The second wheel of a mini servo's gear train takes 9 N at its teeth from a 9-tooth pinion (module 0.3, 20 degrees, shifted by +0.5), 7.05 mm away, whose teeth lie 0.9 to 2.8 mm above the deck. Its own axis is blocked low down by a fixed post, 5.8 mm across, that rises to 3.9 mm, so it must be held from above, on a pinion's 3.02 mm spigot between 4.0 and 5.3 mm. A wheel under it reaches up to 1.1 mm, a 6.35 mm gear turns on the neighbouring axis from 2.8 mm up, all of it runs in grease, this wheel at up to 1,500 rpm, and 30,000 are wanted yearly.

The teeth must be low and the hub high, with a post in between, so the wheel becomes a cup turned upside down over the post. It is turned from free-cutting brass bar, and then hobbed.

The centre distance gives 47 − 9 = 38 teeth, shifted by −0.5, 11.7 mm outside. The face is 1.0 mm wide. Under 9 N it sees about 100 MPa, which brass bears. The toothed rim starts 1.35 mm above the deck, 0.25 mm clear of the wheel below.

The cup is bored 6.2 mm, which leaves 0.2 mm round the post. Outside it measures 7.3 mm, because the neighbouring gear leaves no more than 7.75 mm. That makes a wall of 0.55 mm. The floor is 1.2 mm thick, to give the press fit length: its 3.0 mm bore grips the spigot by 0.02 mm. It is shorter than the spigot by 0.1 mm, so the spigot's end takes the thrust.

The model, in CadQuery:

```python
"""Second wheel. Its raised hub is a cup that goes over the fixed post.

z = 0 is the underside of the toothed rim, 1.35 mm above the deck.
SECOND_Z and SECOND_WHEEL_Z are heights above the servo's base, which lies 18.3 mm below the top of the deck.
"""

from math import acos, cos, degrees, pi, radians, sin, tan
import cadquery as cq

SECOND_WHEEL = dict(module=0.3, teeth=38, shift=-0.5, outside=11.7, backlash=0.02)
PRESSURE_ANGLE = 20
NOSE_H = 0.1
LEAD_IN = 0.1
SECOND_Z = 22.3
SECOND_WHEEL_B = 1.0
SECOND_SEAT_D = 3.0
SECOND_WHEEL_Z, CUP_D, CUP_BORE_D, CUP_FLOOR = 19.65, 7.3, 6.2, 1.2
CUP_H = SECOND_Z + NOSE_H + CUP_FLOOR - SECOND_WHEEL_Z


def polar(radius, angle):
    return radius * cos(radians(angle)), radius * sin(radians(angle))


def toothed(module, teeth, shift, outside, backlash):
    """The outline of an involute gear, with a tooth on +X."""
    pitch, alpha = module * teeth / 2, radians(PRESSURE_ANGLE)
    base, tip = pitch * cos(alpha), outside / 2
    root = pitch - module * (1.25 - shift)
    start = max(base, root)
    middle = (start + tip) / 2
    thickness = module * (pi / 2 + 2 * shift * tan(alpha)) - backlash

    def half_angle(radius):
        roll = acos(min(base / radius, 1))
        return degrees(thickness / (2 * pitch) + tan(alpha) - alpha - tan(roll) + roll)

    step = 360 / teeth
    outline = cq.Workplane("XY").moveTo(*polar(root, -half_angle(start)))
    for k in range(teeth):
        a = k * step
        if root < start:
            outline = outline.lineTo(*polar(start, a - half_angle(start)))
        outline = (
            outline
            .threePointArc(polar(middle, a - half_angle(middle)), polar(tip, a - half_angle(tip)))
            .threePointArc(polar(tip, a), polar(tip, a + half_angle(tip)))
            .threePointArc(polar(middle, a + half_angle(middle)), polar(start, a + half_angle(start)))
        )
        if root < start:
            outline = outline.lineTo(*polar(root, a + half_angle(start)))
        outline = outline.threePointArc(
            polar(root, a + step / 2), polar(root, a + step - half_angle(start))
        )
    return outline.close()


result = (
    toothed(**SECOND_WHEEL).extrude(SECOND_WHEEL_B)
    .union(cq.Workplane("XY").circle(CUP_D / 2).extrude(CUP_H))
    .faces(">Z").edges().chamfer(2 * LEAD_IN)
    .cut(cq.Workplane("XY").circle(CUP_BORE_D / 2).extrude(CUP_H - CUP_FLOOR))
    .faces(">Z").workplane(origin=(0, 0, CUP_H))
    .cskHole(SECOND_SEAT_D, SECOND_SEAT_D + 2 * LEAD_IN, 90)
)
```
